A bench robot's frame has three identical crossbars, nine a year, each spanning the 200 mm between the facing sides of two uprights. Each upright has a slot 6.2 mm wide facing the bar, with lips 1.6 mm thick and 11.2 mm of room behind them, and a 5 mm key hole through the slot's floor on the bar's axis. The bar must take a 9 mm wide rail, 150 mm long, with M3 screws every 20 mm, or plates and brackets with M5 screws anywhere along its faces; at worst it carries 25 N across, 61 mm from its middle, and 0.44 N m that tries to roll it about its own length.

Rails and brackets have to go anywhere along the faces, so a T-slot bar saves drilling any of them. I saw 20 x 20 mm anodised 6063 profile with 6.2 mm slots to 200 mm. M3 and M5 nuts then slide to wherever they are needed.

The rolling moment decides the end joint. Each end is tapped M6 in the profile's own 5 mm bore, which is already the tapping size. The thread is 14 mm deep. An M6 x 12 button screw sits with its 10.5 mm head behind the upright's lips and enters 12 - 1.6 = 10.4 mm. Tightened through the key hole, it clamps the bar's square end against the upright, and friction there resists the 0.44 N m.

Sawing and two tapped holes are all the work on the piece.

The part in CadQuery (millimetres):

```python
"""Frame profile. A crossbar, tapped at both ends."""

import math
import cadquery as cq

M6 = 6
PROFILE, PROFILE_L, PROFILE_R, PROFILE_BORE = 20, 200, 1, 5
SLOT_W, SLOT_LIP, SLOT_ROOM, SLOT_DEEP, SLOT_WEB = 6.2, 1.6, 11.2, 6.1, 1.2
HALF = PROFILE / 2
END_THREAD = 14


def profile_outline():
    """Corners of the T-slot section, counterclockwise, each with its radius."""
    lip, floor = HALF - SLOT_LIP, HALF - SLOT_DEEP
    flank = [(HALF, SLOT_W / 2, 0.3), (lip, SLOT_W / 2, 0.3), (lip, SLOT_ROOM / 2, 0.4), (SLOT_ROOM / 2 + SLOT_WEB, SLOT_ROOM / 2, 1), (floor, floor - SLOT_WEB, 1.5)]
    side = [(x, -y, r) for x, y, r in flank] + flank[::-1] + [(HALF, HALF, PROFILE_R)]
    return [(x * c - y * s, x * s + y * c, r) for c, s in ((1, 0), (0, 1), (-1, 0), (0, -1)) for x, y, r in side]


def profile_bar():
    outline = profile_outline()
    bar = cq.Workplane("XY").polyline([(x, y) for x, y, _ in outline]).close().extrude(PROFILE_L)
    for radius in sorted({r for *_, r in outline}):
        corners = [(x, y) for x, y, r in outline if r == radius]
        bar = (
            bar.edges("|Z")
            .filter(lambda e: any(math.dist(p, (e.Center().x, e.Center().y)) < 1e-5 for p in corners))
            .fillet(radius)
        )
    return bar


result = (
    profile_bar()
    .faces(">Z").workplane(origin=(0, 0, 0)).hole(PROFILE_BORE)
    .faces(">Z").workplane(origin=(0, 0, 0)).hole(M6, END_THREAD)
    .faces("<Z").workplane(origin=(0, 0, 0)).hole(M6, END_THREAD)
)
```
